At the head of a lantern's frame, a collar joins two side tubes, guides the chimney and lets fresh air into the tubes. Measure from its base plane and vertical axis.

The tubes are 14 mm across and enter left and right, rising outward at 15 degrees. A bead on each stops 35.6 mm from the axis, where the tube's middle is 18.6 mm up, and their ends are clinched inside. A 48 mm flue slides through the top. Round it sits a coil spring, 49 mm inside and 53 mm outside, whose upper end bears 41.7 mm up. A 56 mm chimney skirt rises inside to 33.5 mm.

A perforated guide sleeve closes the bottom; its flat flange is 84 mm across and 0.5 mm thick, lies on the base plane and must be held without loose fasteners. Besides the sleeve's holes, provide at least 130 mm² of air openings near the top, close to the chimney's outlet.

Pulling the chimney lifts the collar with up to 30 N. Outdoor use. Make 200,000 a year.

One drawn cup can do all of this. I use 0.3 mm DC01 steel, tinned for soldering to the tubes and painted black, drawn in two stages and then pierced.

The body is 71 mm across, so the beads of the tubes meet its wall. Above 19.5 mm it steps in to 66 mm, and a sloping shoulder leads to the flat top. That top, 42 mm up, is the spring's seat. Its 48.8 mm hole leaves the flue 0.4 mm a side and keeps the spring in.

Thirty 2.5 mm holes in the shoulder give 147 mm² of air inlet, as high as the shape allows. They are pierced after drawing, so they stay round.

At the bottom the wall flares into a brim 85 mm across. Its edge is rolled under the guide sleeve's flange and back in to 80 mm. This hem holds the sleeve all round without screws and leaves a smooth rim outside.

The model, in CadQuery:

```python
"""Collar."""

from math import copysign, radians, tan
import cadquery as cq

sheet = 0.3
solder_gap = 0.08
collar_z, collar_h = 234.5, 42
collar_r, collar_top_r, collar_step = 35.5, 33, 19.5
flue_r = 24
brim_r, hem_r = 42.5, 40
guide_play, sleeve_t = 0.4, 0.5
curl_r = sheet + sleeve_t / 2
vent_d = 2.5
collar_rows = [(flue_r + guide_play, collar_h), (28, collar_h, 2), (collar_top_r, 34, 3), (collar_top_r, collar_step, 0.6), (collar_r, collar_step, 1.5),
               (collar_r, 2, 1.5), (hem_r, sleeve_t + sheet, 2), (brim_r, sleeve_t + sheet, curl_r), (brim_r, -sheet, curl_r), (hem_r, -sheet)]
tube_r = 7
arm_angle = 15
top_corner = cq.Vector(54.5, 253.5)
stub_l = 6


def ring_of(tool, count, r, z, tilt=0):
    """Copies of a tool, evenly round z, their axes leaning outward by tilt."""
    leaning = tool.rotate((0, 0, 0), (0, 1, 0), tilt).translate((0, 0, z)).val()
    return cq.Workplane("XY").polarArray(r, 0, 360, count).eachpoint(lambda place: leaning.moved(place))


collar_mouth = (0, 0, top_corner.y - collar_z - stub_l / 2 * tan(radians(arm_angle)))


def rounded(corners, radii):
    """A closed outline through the corners, joined by arcs where the radius is not 0."""
    at = corners[0]
    outline = cq.Workplane("XZ").moveTo(at.x, at.y)
    for before, corner, after, r in zip(corners, corners[1:], corners[2:], radii[1:]):
        u, v = (corner - before).normalized(), (after - corner).normalized()
        reach = r * tan(u.getAngle(v) / 2)
        start, end = corner - u * reach, corner + v * reach
        if (start - at).Length > 1e-6:
            outline = outline.lineTo(start.x, start.y)
        if r > 0:
            outline = outline.tangentArcPoint((end.x, end.y), relative=False)
        at = end
    return outline.lineTo(corners[-1].x, corners[-1].y).close()


def contour(rows, inset=0):
    """The corners and radii of the line through rows, moved to its right by inset."""
    points = [cq.Vector(*row[:2]) for row in rows]
    rights = [(b - a).normalized().cross(cq.Vector(0, 0, 1)) for a, b in zip(points, points[1:])]
    turns = list(zip(rights[:1] + rights, rights + rights[-1:]))
    corners = [point + (m + n) * (inset / (1 + m.dot(n))) for point, (m, n) in zip(points, turns)]
    radii = [row[2] + inset * copysign(1, m.cross(n).z) for row, (m, n) in zip(rows[1:-1], turns[1:])]
    return corners, [0, *radii, 0]


def wall(rows, thickness=sheet):
    """The section of a sheet that lies to the right of rows."""
    face, face_radii = contour(rows)
    back, back_radii = contour(rows, thickness)
    return rounded(face + back[::-1], face_radii + back_radii[::-1])


def shell(rows, thickness=sheet):
    """A thin round wall about z."""
    return wall(rows, thickness).revolve(360, (0, 0, 0), (0, 1, 0))


mouth = cq.Workplane("YZ", origin=collar_mouth).circle(tube_r + solder_gap).extrude(2 * brim_r, both=True)
collar_vents = ring_of(cq.Workplane("XY").cylinder(2, vent_d / 2), 30, 30.5, 38, 58)

result = shell(collar_rows).cut(mouth).cut(collar_vents)
```
